Along each side of a linear carriage, a rubber lip wipes the top of the rail, and this part holds it there. Distances are from the carriage's centre line and the rail's underside. The carriage body is 50 mm long, with a side notch 19 mm out, from 23.5 to 30 mm up. A plastic cap 42 mm wide closes each end, and a slit 2.5 mm deep in its inner face can hold the part. The rail's top is at 23 mm. The lip is bonded along an edge 25 mm out, must run the carriage's full 70.6 mm over caps and end seals, and pushes up with about 2 N. No screws can be reached here. 10,000 are needed yearly.

With no room for screws, the strip hangs in the cap slits, and closing the caps locks it. An angle section does both jobs: the upright leg is held, and the flat carries the lip.

The leg stands 19.1 mm out, just clear of the notch wall, and is 54.6 mm long, so each end enters its slit by 2.3 of the 2.5 mm. The flat lies 24.2 mm up, above the rail, and reaches out to 25 mm. It runs on to the full 70.6 mm. Past the leg its inner edge is cut back to 21.3 mm, which passes the caps by 0.3 mm.

I use 0.8 mm DC01, bent to an inside radius of 0.8 mm, which is stiff enough for a 2 N lip. A progressive die notches, folds and parts it from coil slit to width.

CAD program (OpenSCAD, mm):

```openscad
// Side seal strip.

$fn = 96;

MOULD_PLAY = 0.1;  // round a moulded piece
CUT_PLAY = 0.3;    // at the edge of a stamped one
BLOCK_L = 50;
BLOCK_W = 42;
WAIST_Y = 19;
CAP_T = 8.5;
SLIT_DEPTH = 2.5;
SLIT_PLAY = 0.2;
SHEET_T = 0.8;
WIPER_T = 1;
STRIP_Z = 24.2;
STRIP_TOP = 29;
STRIP_Y = 25;
STRIP_BEND_R = 0.8;
CAP_END = BLOCK_L / 2 + CAP_T;
SEAL_T = WIPER_T + SHEET_T;
CARRIAGE_END = CAP_END + SEAL_T;
STRIP_LEG_L = BLOCK_L + 2 * (SLIT_DEPTH - SLIT_PLAY);
STRIP_LEG_Y = WAIST_Y + MOULD_PLAY;
STRIP_END_Y = BLOCK_W / 2 + CUT_PLAY;

// Points of an arc round c, from angle a to angle b
function arc(c, r, a, b, n = $fn / 4) =
    [for (i = [0:n]) let (w = a + (b - a) * i / n) c + r * [cos(w), sin(w)]];

// The plane square to the carriage's length; its coordinates are y and z.
module across() {
    rotate([90, 0, 90]) children();
}

// The side seal's steel angle.
module strip_section() {
    y = STRIP_LEG_Y;
    z = STRIP_Z;
    t = SHEET_T;
    outer_r = STRIP_BEND_R + SHEET_T;
    bend = [y + outer_r, z + outer_r];
    polygon(concat(
        arc(bend, outer_r, 180, 270),
        [[STRIP_Y, z], [STRIP_Y, z + t]],
        arc(bend, STRIP_BEND_R, 270, 180),
        [[y + t, STRIP_TOP], [y, STRIP_TOP]]
    ));
}

difference() {
    across()
        linear_extrude(height = 2 * CARRIAGE_END, center = true)
            strip_section();
    // The upright leg ends in the caps' slits; the flat runs on past them
    for (s = [-1, 1])
        translate([s * (STRIP_LEG_L / 2 + CAP_T), 0, STRIP_TOP])
            cube([2 * CAP_T, 2 * STRIP_END_Y, STRIP_TOP], center = true);
}
```
